A truck's 24 V power units should be wired on the bench and go in as one assembly. We need the panel that they sit on, 200 a year.

It goes against a 6 mm steel upright. Measured from the panel's centre, the upright has four 6.6 mm holes at 103 mm to each side and 178 mm up and down, and M6 x 14 screws come through from behind. The upright ends 122 mm to one side, and a wall stands 127 mm to the other. The rubber trim of a cable opening starts 190.5 mm above.

The units are a motor controller of 150 x 180 mm, a steering drive of 56 x 160, two contactors of 60 x 110, a fuse block of 76 x 110 and a fuse holder of 18 x 90. Together they weigh 4 kg. Their feet, at top and bottom, are 3 mm thick and take M4 x 10 screws, 6 mm from the unit's ends: four each for controller and fuse block, 7 mm in from the sides, and two for the others, on the upright centreline. The controller gives off heat through its base.

The motor controller's heat decides the material: an aluminium plate spreads it over the whole panel. Laser-cut from 8 mm 5052 and tapped, it measures 230 x 380 mm and weighs about 1.9 kg.

The thickness suits both sets of screws. The M6 screws from behind pass 6 mm of steel and fill the 8 mm. The M4 screws reach 7 mm in and don't touch the upright. With every thread in the panel, no nuts are needed behind it.

Controller and steering drive sit side by side in the upper part, 10 mm apart. The contactors, fuse block and fuse holder form a row below, with 3 to 4 mm between them. A band 32 mm high stays free between the controller and that row for leads.

The four M6 threads lie in the corners, 12 mm in from the edges, and there are sixteen M4 threads for the units. The top edge ends just under the cable opening's trim.

The part in FreeCAD (millimetres):

```python
"""Power panel."""

import FreeCAD as App
import Part
from FreeCAD import Vector

PLATE_T = 8
POWER_SIZE = (230, 380)
POWER_SCREWS = (206, 356)
TRACTION_DRIVE, STEER_DRIVE = ((33, 72), (150, 180, 60)), ((-80, 72), (56, 160, 80))
MAIN_CONTACTOR, CHARGE_CONTACTOR, MAIN_FUSE = ((82, -105), (60, 110, 70)), ((-82, -105), (60, 110, 70)), ((10, -105), (76, 110, 35))
STEER_FUSE = ((-40, -105), (18, 90, 30))
SIDES = (-1, 1)


def grid(size, centre=(0, 0)):
    return [(centre[0] + a * size[0] / 2, centre[1] + b * size[1] / 2) for a in SIDES for b in SIDES]


def unit_holes(unit):
    """Where an electrical unit's two feet are screwed to its panel."""
    at, (w, h, _) = unit
    return grid((w - 14, h - 12), at) if w > 60 else [(at[0], at[1] + s * (h - 12) / 2) for s in SIDES]


def holes(d, centres, depth):
    return [Part.makeCylinder(d / 2, depth, Vector(u, v, 0)) for u, v in centres]


def mounting_plate(size, thickness):
    plate = Part.makeBox(size[0], size[1], thickness, Vector(-size[0] / 2, -size[1] / 2, 0))
    corners = [e for e in plate.Edges if e.BoundBox.ZLength > thickness / 2]
    return plate.makeFillet(4, corners)


POWER_UNITS = (TRACTION_DRIVE, STEER_DRIVE, MAIN_CONTACTOR, CHARGE_CONTACTOR, MAIN_FUSE, STEER_FUSE)

panel = mounting_plate(POWER_SIZE, PLATE_T)
panel = panel.cut(holes(6, grid(POWER_SCREWS), PLATE_T))
panel = panel.cut(holes(4, [at for unit in POWER_UNITS for at in unit_holes(unit)], PLATE_T))

result = panel
Part.show(result)
```
